Magnets pull a welding carriage's four driven wheels against a steel plate; we need the wheels' hubs, 1,200 a year. A silicone tyre, 50 mm outside and 19 mm wide, will be moulded onto each.

Take the face of the neighbouring ball bearing as datum. Its inner ring is 10 mm in the bore and 15.1 mm outside. Two of the hubs rest on it; the other two are locked 0.3 mm short of it, with the sizes below shifted alike. The outer ring and the housing stand still, flush with that face. The axle is 9.98 mm thick and has a flat, 4.5 mm from its axis, 10 mm long and centred 25.5 mm from the datum. The tyre's middle must lie 11.5 mm from the datum. A sprocket begins at 34 mm.

A wheel carries up to 140 N and passes 1.2 N m. The plate under it may reach 150 °C. An owner must be able to free the hub with a hex key.

The hub is one turned piece of 6061, bored 10 mm, since nearly all its features share an axis. A nose of 15 mm diameter and 1.5 mm length touches only the bearing's inner ring and holds the rim clear of the standing parts.

The rim is 41 mm in diameter and 20 mm wide, which leaves 4.5 mm of silicone. A groove 8 mm wide and 1 mm deep in its middle locks the rubber sideways. Torque asks little of the bond: 1.2 N m at 20.5 mm radius is 59 N, spread over some 2,400 mm².

The set screw can't sit under the tyre, where no key would reach it. A 22 mm boss therefore runs on to 29.5 mm, with an M4 hole at 25.5 mm over the axle's flat. The boss wall gives the thread 6 mm, and 4.5 mm stay free to the sprocket.

CAD program (CadQuery, mm):

```python
"""Wheel hub."""

import cadquery as cq

WHEEL_W = 20
RIM_D = 41
WHEEL_NOSE = 1.5
WHEEL_L = 29.5
WHEEL_BOSS = 22
WHEEL_SET = 25.5
NOSE_D = 15
RIM_GROOVE = (39, 8)  # diameter, width; the lands beside it are knurled, and the rim is primed before the tyre is moulded on
AXLE_D = 10

land = (WHEEL_W - RIM_GROOVE[1]) / 2
hub = (
    cq.Workplane("XY")
    .circle(NOSE_D / 2).extrude(WHEEL_NOSE)
    .faces(">Z").workplane().circle(RIM_D / 2).extrude(land)
    .faces(">Z").workplane().circle(RIM_GROOVE[0] / 2).extrude(RIM_GROOVE[1])
    .faces(">Z").workplane().circle(RIM_D / 2).extrude(land)
    .faces(">Z").workplane().circle(WHEEL_BOSS / 2).extrude(WHEEL_L - WHEEL_NOSE - WHEEL_W)
    .faces(">Z").workplane().hole(AXLE_D)
)

# Corners that stand out are chamfered.
hub = hub.faces("<Z or >Z").edges("%CIRCLE").chamfer(0.3)
hub = hub.edges("%CIRCLE").edges(cq.selectors.RadiusNthSelector(-1)).chamfer(0.3)

set_screw = cq.Workplane("YZ").center(0, WHEEL_SET).circle(4 / 2).extrude(WHEEL_BOSS)

result = hub.cut(set_screw)
```
